- Connects a therapy glove's air hose to its pump unit; patients with one good hand plug it in and pull it out daily.
- Datum: the front face of the pump's socket; depth counted inward.
- Socket: 8 mm smooth bore, 12 mm deep.
- A latch in the socket drops in at a depth of 3.5 mm. It is 1.5 mm thick and closes to 6.5 mm across.
- Hose: soft polyurethane, 6 mm outside, 4 mm bore, on the other end.
- Air from −60 to +110 kPa, 5 L/min, without leaks.
- Pull of 20 N on the hose; wet or soapy fingers.
- 20,000 a year.

Wet fingers and a daily latch ask for a good grip and a material that wears well: acetal, moulded in one piece.

The nose is 7.8 mm in diameter and 11 mm long, so it slides into the socket and stops on the grip's shoulder. A groove 1.8 mm wide and 6.2 mm at its root sits 3.5 mm from that shoulder, for the latch. At 8 mm a second groove takes a 5.5 × 1.5 O-ring. Its 5.6 mm root leaves 1.2 mm to the bore, a squeeze of 20%, which seals pressure and vacuum alike.

The grip is 16 mm long: five ribs of 12 mm diameter on a 7.8 mm core. They hold wet fingers and avoid a thick lump that would sink in moulding.

The hose barb is 7.5 mm long with a 4.9 mm crest, 22% over the hose's bore. The air way is 2.2 mm there and widens to 3.7 mm at the nose, so one slide draws it. At the O-ring groove 1 mm of wall remains. A pull on the hose runs from the barb to the latch; 20 N gives about 2 MPa in the barb's 4.2 mm shank.

CAD program (build123d, mm):

```python
"""Hose plug. z = 0 is the barb's shoulder; the socket's front face lies at z = 16, and depth in the socket runs toward +z."""

from build123d import *

BARB_L, BARB_SHANK, BARB_CREST, BARB_TIP, AIR_BORE = 7.5, 4.2, 4.9, 3.9, 2.2  # for 6 x 4 tube
PLUG_GRIP_D, PLUG_GRIP_L, PLUG_NOSE_D, PLUG_NOSE_L = 12, 16, 7.8, 11  # for the pump unit's 8 mm air socket
O_RING_BORE = 5.5
O_RING_AT = 24
LATCH_D, LATCH_W, LATCH_AT = 6.2, 1.8, 19.5  # the socket's latch drops into this groove


def turned(profile):
    """A solid of revolution about z, from radii and heights."""
    with BuildPart() as part:
        with BuildSketch(Plane.XZ):
            Polygon(*profile, align=None)
        revolve(axis=Axis.Z)
    return part.part


def barb(shoulder):
    """Radii and heights of a barb for 6 x 4 tube, from its shoulder to its tip."""
    crest = shoulder + BARB_L / 2.5
    return [(BARB_SHANK / 2, shoulder), (BARB_SHANK / 2, crest), (BARB_CREST / 2, crest + 0.3), (BARB_TIP / 2, shoulder + BARB_L)]


def hose_plug_bore(beyond=0):
    low, top = -BARB_L - beyond, PLUG_GRIP_L + PLUG_NOSE_L + beyond
    return turned([(0, low), (AIR_BORE / 2, low), (AIR_BORE / 2, -BARB_L), (AIR_BORE / 2 + 0.08, 1.5), (1.6, 3), (1.85, top - beyond), (1.85, top + 0.01), (0, top + 0.01)])


grip, nose, groove, top = PLUG_GRIP_D / 2, PLUG_NOSE_D / 2, O_RING_BORE / 2 + 0.05, PLUG_GRIP_L + PLUG_NOSE_L
ribs = [p for z in (0, 3.6, 7.2, 10.8, 14.4) for p in ((nose, z - 0.04), (grip, z + 0.04), (grip, z + 1.56), (nose, z + 1.64))]
grooves = [p for at, half, root in ((LATCH_AT, LATCH_W / 2, LATCH_D / 2), (O_RING_AT, 1, groove))
           for p in ((nose, at - half), (root, at - half + 0.05), (root, at + half - 0.05), (nose, at + half))]
with BuildPart() as plug:
    add(turned([(0, -BARB_L), *[(r, -z) for r, z in barb(0)][::-1], *ribs[1:], *grooves, (nose, top - 1), (nose - 0.7, top), (0, top)]))
    add(hose_plug_bore(1), mode=Mode.SUBTRACT)

result = plug.part
```
